Please design the middle body of a bench grinder's motor. Datum: shaft axis, 137 mm above the bench, and the body's mid-length.

- Stator: steel, 96.1 mm across, 60 long, centred, to be shrunk in. It must stay put when hot. Its windings reach 19 mm past each end.
- End bells close both ends, 51 mm from the middle. Their spigots are 6 mm long, 95.95 mm across on the left and 93.95 on the right. They centre a rotor with a 0.35 mm air gap.
- Four M5 bolts run through from bell to bell at radius 54, at 45° and every 90°.
- Rear wall, 75 mm below the axis: three cable bushes, 13.5 across at 22 mm pitch. Front wall, 85 below: switch and fuse, 56 × 22 mm. Each has a cover plate with two M4 screws 76 mm apart.
- Wiring lies below the stator and is reached from underneath. A steel plate between the body's walls, its top 128 mm below the axis, closes the underside; it is screwed to the end bells.

We build 30,000 a year, used in grinding dust.

The air gap governs: stator and both spigots must share one axis. I die cast the body in aluminium A380, which 30,000 a year justifies, and bore all the seats from the left in one holding. The bore is 96 mm down to a shoulder 30 mm right of the middle, then 94 mm. The shoulder locates the stator, and each spigot finds its own diameter.

The stator's grip is 0.1 mm. Aluminium outgrows steel by about 11 × 10⁻⁶ per kelvin, so the grip is gone after a rise of 0.1 / (96 × 11 × 10⁻⁶) = 95 K. An M4 set screw from below then holds it.

A slide from each end forms the inside with 1.4° of draft. The outer walls grow from 2.5 mm at the ends to about 3.7 mm in the middle. Webs tie the stator's ring to them, and grooves in the ring pass the bolts. Ribs inside the front and rear walls give the M4 screws 6 mm of thread. The underside is open for the wiring.

CAD program (FreeCAD, mm):

```python
"""Housing. The origin is on the shaft axis at mid-length; Z points left along the shaft, X to the front and Y up."""

import math
import FreeCAD as App
import Part
from FreeCAD import Vector

HOUSING_L, HALF_DEPTH, FLOOR, WALL, CORE_DRAFT = 102, 67, -131, 2.5, 1.4
REAR_KNEE, CREASE, TOP_R = -6, (-45, 74.5), 330
FRONT_TOP, FRONT_R = 53, 50  # front wall
BOLT_R, BOLT_ANGLES = 54, (45, 135, 225, 315)
BOLT_SLOT, RIB_DEPTH = 8, 6
DIMPLE_D, DIMPLE_DEPTH, DIMPLE_GRID, DIMPLE_Y = 6, 1, (85, 31), -76.5
CABLE_Y = -75
CABLE_WINDOW = (62, 17)
CABLE_SCREWS = 76
SWITCH_Y = -85
SWITCH_WINDOW = (62, 28)
PANEL_SCREWS = 76
STATOR_D = 96
STACK = 60
STOP_BORE, LEAD_IN = 94, 1  # the housing's bore steps down behind the stator; 30 degree lead-ins
SET_SCREW_L = 5  # M4, keeps the stator when the housing is hot
BELL_X = HOUSING_L / 2
SEAT_BORE = {1: STATOR_D, -1: STOP_BORE}
LEAD_R = LEAD_IN * math.tan(math.radians(30))
Z = Vector(0, 0, 1)


def spokes(r):
    """Places at radius r on the four bolts' angles; their x points outward."""
    return [App.Placement(Vector(), App.Rotation(Z, angle)) * App.Placement(Vector(r, 0, 0), App.Rotation())
            for angle in BOLT_ANGLES]


def wall_plane(side, y):
    """A place on the housing's front (1) or rear (-1) wall that looks out; its x lies along the shaft."""
    return App.Placement(Vector(side * HALF_DEPTH, y, 0), App.Rotation(Vector(0, 1, 0), side * 90))


def placed(shape, place):
    """A copy of the shape, moved from the origin to a place."""
    moved = shape.copy()
    moved.Placement = place * moved.Placement
    return moved


def line(start, end):
    return Part.LineSegment(start, end).toShape()


def arc(start, end, centre):
    """The shorter arc from start to end."""
    middle = (start + end) * 0.5 - centre
    return Part.Arc(start, centre + middle.normalize() * (start - centre).Length, end).toShape()


def rectangle(length, width):
    return Part.makePlane(length, width, Vector(-length / 2, -width / 2, 0))


def slot(length, width):
    """Face of a slot along X; the length is between the centres of its ends."""
    x, r = length / 2, width / 2
    return Part.Face(Part.Wire([
        line(Vector(-x, -r, 0), Vector(x, -r, 0)),
        Part.Arc(Vector(x, -r, 0), Vector(x + r, 0, 0), Vector(x, r, 0)).toShape(),
        line(Vector(x, r, 0), Vector(-x, r, 0)),
        Part.Arc(Vector(-x, r, 0), Vector(-x - r, 0, 0), Vector(-x, -r, 0)).toShape(),
    ]))


def drafted(face):
    """Core on a face with rounded corners, from the housing's right end to the middle, where it is narrowest."""
    inset = BELL_X * math.tan(math.radians(CORE_DRAFT))
    top = face.makeOffset2D(-inset)
    wedges = []
    for edge in top.Edges:
        first, last = edge.FirstParameter, edge.LastParameter
        start = edge.valueAt(first)
        out = edge.tangentAt(first).cross(Z) * inset
        if top.distToShape(Part.Vertex(start + out * 0.1))[0] < 0.01:
            out = out * -1
        profile = Part.Face(Part.makePolygon([start, start + out, start + Z * BELL_X, start]))
        if isinstance(edge.Curve, Part.Circle):
            wedges.append(profile.revolve(edge.Curve.Center, edge.Curve.Axis, math.degrees(last - first)))
        else:
            wedges.append(profile.extrude(edge.valueAt(last) - start))
    core = top.extrude(Z * BELL_X).multiFuse(wedges)
    return core.translated(Vector(0, 0, -BELL_X))


def body_outline(inset=0, floor=FLOOR):
    """Section of the housing and the bells' rims."""
    knee, crease = Vector(-HALF_DEPTH, REAR_KNEE, 0), Vector(*CREASE, 0)
    front_top = Vector(HALF_DEPTH, FRONT_TOP, 0)
    front_floor, rear_floor = Vector(HALF_DEPTH, floor, 0), Vector(-HALF_DEPTH, floor, 0)

    # the rear arc leaves the wall tangentially
    rise = crease - knee
    rear_centre = knee + Vector(rise.Length ** 2 / (2 * rise.x), 0, 0)

    chord = front_top - crease
    up = Vector(-chord.y, chord.x, 0).normalize()
    top_centre = (crease + front_top) * 0.5 - up * math.sqrt(TOP_R ** 2 - (chord.Length / 2) ** 2)

    # the front corner's round touches the top arc and the front wall
    x = HALF_DEPTH - FRONT_R
    y = top_centre.y + math.sqrt((TOP_R - FRONT_R) ** 2 - (x - top_centre.x) ** 2)
    front_centre = Vector(x, y, 0)
    round_top = top_centre + (front_centre - top_centre) * (TOP_R / (TOP_R - FRONT_R))
    round_front = Vector(HALF_DEPTH, y, 0)

    outline = Part.Face(Part.Wire([
        line(round_front, front_floor),
        line(front_floor, rear_floor),
        line(rear_floor, knee),
        arc(knee, crease, rear_centre),
        arc(crease, round_top, top_centre),
        arc(round_top, round_front, front_centre),
    ]))
    if inset:
        outline = outline.makeOffset2D(-inset - 3).makeOffset2D(3)  # rounds the inner corners by 3
    return outline


def housing_cores():
    """The rooms between the stator ring, its four webs and the walls, from one end to the middle."""
    ring = Part.Face(Part.Wire(Part.makeCircle(STATOR_D / 2 + WALL + 0.5)))
    solid_parts = [ring.rotated(Vector(), Z, BOLT_ANGLES[0])]  # the circle's seam lies in a web
    solid_parts += [placed(slot(20, BOLT_SLOT + 2 * WALL), place) for place in spokes(BOLT_R - 10)]
    solid_parts += [placed(rectangle(40, WALL), place) for place in spokes(BOLT_R + 20)]
    for x, y in [(-HALF_DEPTH, CABLE_Y), (HALF_DEPTH, SWITCH_Y)]:  # ribs that give the plates' screws their thread
        solid_parts.append(rectangle(2 * RIB_DEPTH, 7).translated(Vector(x, y, 0)))
    rooms = body_outline(WALL, FLOOR - 10).cut(solid_parts)
    return [drafted(room.makeOffset2D(-2).makeOffset2D(2)) for room in rooms.Faces]


def stator_bore():
    """Bored from the left up to the stator's shoulder, with a lead-in at each mouth."""
    left, right = SEAT_BORE[1] / 2, SEAT_BORE[-1] / 2
    points = [(0, BELL_X), (left + LEAD_R, BELL_X), (left, BELL_X - LEAD_IN), (left, -STACK / 2),
              (right, -STACK / 2), (right, LEAD_IN - BELL_X), (right + LEAD_R, -BELL_X), (0, -BELL_X), (0, BELL_X)]
    profile = Part.Face(Part.makePolygon([Vector(x, 0, z) for x, z in points]))
    bore = profile.revolve(Vector(), Z, 360)
    return bore.rotated(Vector(), Z, BOLT_ANGLES[0])  # its seam lies in a bolt slot


def make_housing():
    bolt_slots = [drafted(placed(slot(20, BOLT_SLOT), place)) for place in spokes(BOLT_R - 10)]
    half = body_outline().extrude(Vector(0, 0, -BELL_X)).cut(housing_cores()).cut(bolt_slots)
    body = half.fuse(half.mirror(Vector(), Z)).removeSplitter().cut(stator_bore())

    set_screw = Part.makeCylinder(
        2, 2 * SET_SCREW_L, Vector(0, -STATOR_D / 2 - SET_SCREW_L, 0), Vector(0, 1, 0))  # M4
    body = body.cut(set_screw)

    depth = RIB_DEPTH + 2
    length, width = CABLE_WINDOW
    cable_wall = wall_plane(-1, CABLE_Y)
    cable_window = placed(slot(length - width, width).extrude(Vector(0, 0, -depth)), cable_wall)
    cable_screws = [placed(Part.makeCylinder(2, depth, Vector(x, 0, -depth)), cable_wall)
                    for x in (-CABLE_SCREWS / 2, CABLE_SCREWS / 2)]  # M4
    body = body.cut(cable_window).cut(cable_screws)

    length, width = SWITCH_WINDOW
    switch_wall = wall_plane(1, SWITCH_Y)
    switch_window = Part.makeBox(length, width, depth, Vector(-length / 2, -width / 2, -depth))
    corners = [edge for edge in switch_window.Edges if abs(edge.tangentAt(edge.FirstParameter).z) > 0.9]
    switch_window = placed(switch_window.makeFillet(3, corners), switch_wall)
    panel_screws = [placed(Part.makeCylinder(2, depth, Vector(x, 0, -depth)), switch_wall)
                    for x in (-PANEL_SCREWS / 2, PANEL_SCREWS / 2)]  # M4
    body = body.cut(switch_window).cut(panel_screws)

    dimples = [
        placed(Part.makeCone(DIMPLE_D / 2 - 0.5, DIMPLE_D / 2, DIMPLE_DEPTH,
                             Vector(i * DIMPLE_GRID[0] / 2, j * DIMPLE_GRID[1] / 2, -DIMPLE_DEPTH)),
               wall_plane(-1, DIMPLE_Y))
        for i in (-1, 1) for j in (-1, 1)
    ]
    return body.cut(dimples).removeSplitter()


result = make_housing()
Part.show(result)
```
